In a helium adsorber, gas enters at the top but must rise through the charcoal from below. This part takes it down through the middle of the bed. Heights are from the lowest point inside the vessel, on its axis.

- At the top it fits a socket of 10.1 mm bore, open downward, from 249.7 to 259.7 mm.
- It passes two perforated plates with 10.5 mm holes, at 195 to 197 mm and at 33 to 35 mm.
- The charcoal lies from 55 to 185 mm.
- The vessel is filled upside down, with this part already in place. Charcoal is poured in round it; then a wool pad and the lower plate are slid over its free end. No granules may fall into it.
- Flow: 0.45 l/s of helium at 21 bar, with nearly the same pressure inside and out.
- 300 a year.

The pad and the lower plate must slide over this pipe, so it is straight and has the same diameter throughout. It is a piece of 10 by 1 mm steel tube, sawn to 238.7 mm and brazed into the socket. The pressure is nearly equal on both sides, so the 1 mm wall has almost nothing to bear.

Its mouth lies 21 mm above the vessel's floor. That puts it 12 mm beyond the lower plate, whose hole therefore finds the pipe before the plate reaches its place. While the vessel stands on its head, the mouth is 34 mm above the finished charcoal level, so the bed can't spill into it. But it then faces up, and granules poured from above can fall in. Before the charcoal is poured, the mouth must be shut with a plug no thicker than the pipe, over which the pad and the lower plate still slide. The plug is pulled out once that plate is in place. It should stand 30 mm out of the pipe: the vessel's floor comes within 21 mm of the mouth, so the bottom can't be fitted over a forgotten plug.

The 8 mm bore passes the gas at about 9 m/s (0.45 l/s / 50 mm²). Below the mouth the gas turns outward through a gap of about 530 mm² (π × 8 × 21), ten times the bore, so the floor doesn't throttle it.

The part in build123d (millimetres):

```python
"""Adsorber down pipe. The origin is the middle of its top end, 259.7 above the lowest point inside the vessel; the pipe runs down from there, along -z."""

import math
from build123d import *

PX, NX, PY, NY, UP, DOWN = (Vector(v) for v in ((1, 0, 0), (-1, 0, 0), (0, 1, 0), (0, -1, 0), (0, 0, 1), (0, 0, -1)))
HIGH_TUBE = (10, 1, 25, 10)  # outside, wall, bend radius (unused here), socket depth
BOSS_IN = 6
GAS_BOSS = (20, 16)
ADSORBER = Vector(-160, 135)
VESSEL_D, VESSEL_T, VESSEL_Z, VESSEL_L = 110, 4, 119, 200
VESSEL_HEAD = (VESSEL_D, VESSEL_T, 15, 30)
VESSEL_HIGH = VESSEL_Z + VESSEL_L + VESSEL_HEAD[3]
BED_Z = 126


def at(point, way=UP):
    """A place whose z points along way; on a wall its y points up."""
    across = UP.cross(Vector(way))
    return Plane(point, across if across.length > 1e-6 else PX, way).location


def spot(place, x=0, y=0, z=0):
    return (place * Pos(x, y, z)).position


def sag(radius, d):
    """How far the rim of a hole d lies under the pole of a crown."""
    return radius - math.sqrt(radius ** 2 - (d / 2) ** 2)


def on_crown(centre):
    return at(centre + UP * (VESSEL_HIGH - sag(VESSEL_D, GAS_BOSS[1])))


DOWN_RUN = [spot(on_crown(ADSORBER), z=HIGH_TUBE[3] - BOSS_IN), ADSORBER + UP * (BED_Z - 12)]
route = DOWN_RUN
tube = HIGH_TUBE

d, wall, radius = tube[:3]
corners = [Vector(p) - Vector(route[0]) for p in route]
with BuildPart() as piece:
    with BuildLine() as centre:
        FilletPolyline(*corners, radius=radius) if len(corners) > 2 else Line(*corners)
    with BuildSketch(Plane(at(corners[0], corners[1]))):
        Circle(d / 2)
        Circle(d / 2 - wall, mode=Mode.SUBTRACT)
    sweep(path=centre.wire())

result = piece.part
```
